This plate joins the right end of a gantry's bridge to its runway rail, and it is the side that guides the bridge. Datum: plate centre, level with the rail blocks' top faces; x outward, y along the rail.

- Two rail blocks, 100 wide, at x -20, y ±260. Each has M10 threads, 82 across by 62 along.
- The bridge, a 200 mm wide tube, lies across the top at y 0 and ends at x 100. Upright gussets at x ±90 run from it to y ±315.
- Three M12 x 1 sensors look down at (40, ±170) and (66, -200).
- A striker on each end edge uses M8 screws at x 8 and 32, height 10.

Load is 6.7 kN down, and in a runaway 50 kN end-on or 25 kN sideways. Both blocks must sit true. Forty a year.

Both blocks must share one flat face and one straight edge, and welding the bridge on spoils both. So I laser-cut a 25 mm S235 plate, 220 x 640 mm, and mill the underside only once it is welded to the bridge.

The cut removes 5 mm up to x = 30, the outer edge of the blocks. That leaves 20 mm of plate over them and a 5 mm flank beside them. Pushed against the flank, both blocks line up without measuring. Eight 11 mm holes take their M10 screws.

The uncut strip outside the flank has four 9 mm holes for the mill's fixture, clear of the cutter. The sensors screw into threads through the same strip, in the full 25 mm.

At each end, two blind M8 threads 18 mm deep lie at mid-thickness of the 20 mm edge, which takes the 50 kN directly.

The model, in CadQuery:

```python
"""Truck."""

import cadquery as cq

PLATE = 20
STOCK = 5  # milled off a plate's seat after welding and stress relief
PITCH = {4: 0.7, 6: 1, 8: 1.25, 10: 1.5, 12: 1.75, 14: 2, 16: 2, 20: 2.5}
CORE = {4: 3.3, 6: 5, 8: 6.8, 10: 8.5, 12: 10.2, 14: 12, 16: 14, 20: 17.5}
CLEAR = {4: 4.5, 6: 6.6, 8: 9, 10: 11, 12: 13.5, 16: 18, 20: 22}


def grid(dx, dy, x=0, y=0):
    """The four corners of a dx by dy pattern about (x, y)."""
    return [(x + i * dx / 2, y + j * dy / 2) for i in (-1, 1) for j in (-1, 1)]


SPAN = 2700
BLOCK_H = 48
BLOCK_W = 100
BLOCK_HOLES = grid(62, 82)
X_RAIL_X = 1310
SEAT_T = 12
STOP_HOLE = 62
PAD_T = 15
STRIKER_SCREWS = [(-12, -7), (12, -7)]
STRIKER_THREAD = 18
STRIKER_Z = PAD_T + STOP_HOLE - SEAT_T - BLOCK_H  # the buffers' axes over the rail blocks' faces
X_SENSORS = [(1370, -170), (1370, 170), (1396, -200)]  # two overtravel, one end-zone and reference, on the right truck
TRUCK_W, TRUCK_L, TRUCK_T, TRUCK_X, X_BLOCKS = 220, 640, PLATE, 1330, (-260, 260)
TRUCK_FLANK = X_RAIL_X - TRUCK_X + BLOCK_W / 2
TRUCK_CLAMPS = [(65, y) for y in (-280, -130, 130, 280)]  # holes for the mill's fixture
TRUCK_HOLES = [(X_RAIL_X - TRUCK_X + y, by + x) for by in X_BLOCKS for x, y in BLOCK_HOLES]
TRUCK_SENSORS = [(x - TRUCK_X, y) for x, y in X_SENSORS]

TRUCK_STRIKERS = [
    cq.Plane(
        origin=(SPAN / 2 - TRUCK_X, side * TRUCK_L / 2, STRIKER_Z),
        xDir=(-side, 0, 0),
        normal=(0, side, 0),
    )
    for side in (-1, 1)
]


def blind_thread(d, depth):
    """The cutter for a blind thread, down from the origin, with the drill's point."""
    core = CORE[d]
    drilled = depth + 3 * PITCH[d]
    return (
        cq.Workplane("XZ")
        .polyline([
            (0, 0),
            (d / 2, 0),
            (d / 2, -depth),
            (core / 2, -depth),
            (core / 2, -drilled),
            (0, -drilled - 0.3 * core),
        ])
        .close()
        .revolve(360, (0, 0), (0, 1))
        .val()
    )


def truck(flank):
    """The rail blocks bear on z = 0, in a rebate that is milled on the welded bridge; +x is the outer side."""
    rebate = cq.Workplane("XY").box(TRUCK_W, TRUCK_L, STOCK, centered=(False, True, False))
    plate = (
        cq.Workplane("XY", origin=(0, 0, -STOCK))
        .box(TRUCK_W, TRUCK_L, STOCK + TRUCK_T, centered=(True, True, False))
        .edges("|Z")
        .fillet(8)
        .cut(rebate.translate((flank - TRUCK_W, 0, -STOCK)))
    )
    plate = plate.faces(">Z").workplane(origin=(0, 0, 0)).pushPoints(TRUCK_HOLES).hole(CLEAR[10])
    plate = plate.faces(">Z").workplane(origin=(0, 0, 0)).pushPoints(TRUCK_CLAMPS).hole(CLEAR[8])
    thread = blind_thread(8, STRIKER_THREAD)
    for striker in TRUCK_STRIKERS:
        plate = plate.cut(
            cq.Workplane(striker).pushPoints(STRIKER_SCREWS).eachpoint(lambda loc: thread.moved(loc), True)
        )
    return plate


result = (
    truck(TRUCK_FLANK)
    .faces(">Z")
    .workplane(origin=(0, 0, 0))
    .pushPoints(TRUCK_SENSORS)
    .hole(12)
)
```
